Close the open end of a sloping, hollow arm on the right of a robot's head. The end is about a metre above the floor, where guests' hands and sleeves pass, so it must have no sharp edges.

The arm rises at 26.5 degrees away from the opening, and its end is cut upright. Datum: the lower corner of the opening, in the plane where the outer cover meets the inner side wall.

- Cover: 3 mm thick, a triangular hollow 210 mm high. Its ridge is 97 mm up and 76 mm outward, rounded to 30 mm.
- Side wall: 30 mm thick, inward of the datum plane. Its top edge is bevelled at 45 degrees on the inner side, 27 x 27 mm measured square to the arm. Its lower edge lies 4.5 mm above the datum at the cover and 6 mm above it at the inner face.
- A control housing begins 0.4 mm inward of the side wall.

It must stay on for good. Knocks by hand are the only load. We need 5 a year.

The cap has to cover two different pieces at once, the thin cover and the thick side wall, and hide the joint between them. I print it in PA12 powder, then fill and paint it black; the odd outline costs no tool at five a year.

Its outline follows cover and wall together, from flush with the wall's inner face out past the ridge. It goes no further inward, because the control housing begins 0.4 mm away. The cap is 12 mm thick, measured level, which leaves material for a 2.5 mm radius round the front face. The ridge corner is rounded to 36 mm.

Its back rim stands about 1 mm proud of the cover, 2 mm at the foot, and reaches 6.5 to 8 mm below the wall. Left square, it would be a sharp edge, so it is rounded to 0.5 mm all round; where the cap is flush with the wall, this leaves only a fine groove. The lower inner edge, from front to back, would be a bare right angle, and is rounded to 2.5 mm like the front.

A hollow triangular spigot reaches 8 mm into the cover. It stands about 6 mm clear inside, so it only guides the cap; the outlines are lined up by hand while the glue sets. Its wall is 3 mm thick. It points up the arm's slope instead of standing square to the end face, so the cap slides on along the arm.

The model, in FreeCAD:

```python
"""End cap right. x runs level into the arm, y up and z outward; the brief's datum lies at (-272, 903.9, 0)."""

import math

import FreeCAD as App
import Part
from FreeCAD import Vector

BEND = (98, 1075)
BEND_R, THROAT_R = 200, 12
ARM_SLOPE = 26.5
TIP_U, CAP_T = -272, 12
OUTER_PITCH, INNER_PITCH, RIDGE_R = 36, 40, 30
EDGE_H = 2.5  # height of the cover's trimmed edge
CHEEK_T, BEVEL = 30, 27


def sin(angle):
    return math.sin(math.radians(angle))


def cos(angle):
    return math.cos(math.radians(angle))


def tan(angle):
    return math.tan(math.radians(angle))


def rounded_polygon(points, radii, inset=0):
    points = [Vector(TIP_U, y, z) for y, z in points]
    corners = []
    for i, (point, radius) in enumerate(zip(points, radii)):
        before = (points[i - 1] - point).normalize()
        after = (points[(i + 1) % len(points)] - point).normalize()
        half = before.getAngle(after) / 2
        corner = point + (before + after) * (inset / before.cross(after).Length)
        reach = radius / math.tan(half)
        middle = corner + (before + after).normalize() * (radius / math.sin(half) - radius)
        corners.append((corner + before * reach, middle, corner + after * reach))
    edges = []
    for i, (start, middle, end) in enumerate(corners):
        if radii[i]:
            edges.append(Part.Arc(start, middle, end).toShape())
        edges.append(Part.LineSegment(end, corners[(i + 1) % len(corners)][0]).toShape())
    return Part.Face(Part.Wire(edges))


def make_end_cap_right():
    top, bottom = (BEND[1] + r / cos(ARM_SLOPE) + (TIP_U - BEND[0]) * tan(ARM_SLOPE) for r in (BEND_R, THROAT_R))
    peak = (BEND_R - THROAT_R) / (1 / tan(OUTER_PITCH) + 1 / tan(INNER_PITCH))
    ridge = top - peak / tan(OUTER_PITCH) / cos(ARM_SLOPE)
    along = Vector(cos(ARM_SLOPE), sin(ARM_SLOPE), 0)

    end = rounded_polygon(
        [
            (bottom - 2, -CHEEK_T),
            (top - BEVEL / cos(ARM_SLOPE), -CHEEK_T),
            (top + 1, BEVEL - CHEEK_T - 1),
            (top + 1, EDGE_H + 1),
            (ridge, peak + EDGE_H + 1),
            (bottom - 2, EDGE_H),
        ],
        [0, 0, 0, 0, RIDGE_R * 1.2, 0],
    )
    cap = end.extrude(along * (-CAP_T / cos(ARM_SLOPE)))

    lowest = [e for e in cap.Edges if e.CenterOfMass.z < -CHEEK_T + 0.01]
    lower_inner = min(lowest, key=lambda e: e.CenterOfMass.y)
    outer_face = min(cap.Faces, key=lambda f: f.CenterOfMass.x)
    cap = cap.makeFillet(2.5, [*outer_face.Edges, lower_inner])
    back_face = max(cap.Faces, key=lambda f: f.CenterOfMass.x)
    cap = cap.makeFillet(0.5, back_face.Edges)  # the back rim, proud of cover and wall

    # spigot, inside the cover
    triangle = [(bottom, 0), (top, 0), (ridge, peak)]
    spigot = rounded_polygon(triangle, [6, 6, 6], 7).extrude(along * 8)
    spigot = spigot.cut(rounded_polygon(triangle, [4, 4, 4], 10).extrude(along * 8))
    return cap.fuse(spigot)


result = make_end_cap_right()
Part.show(result)
```
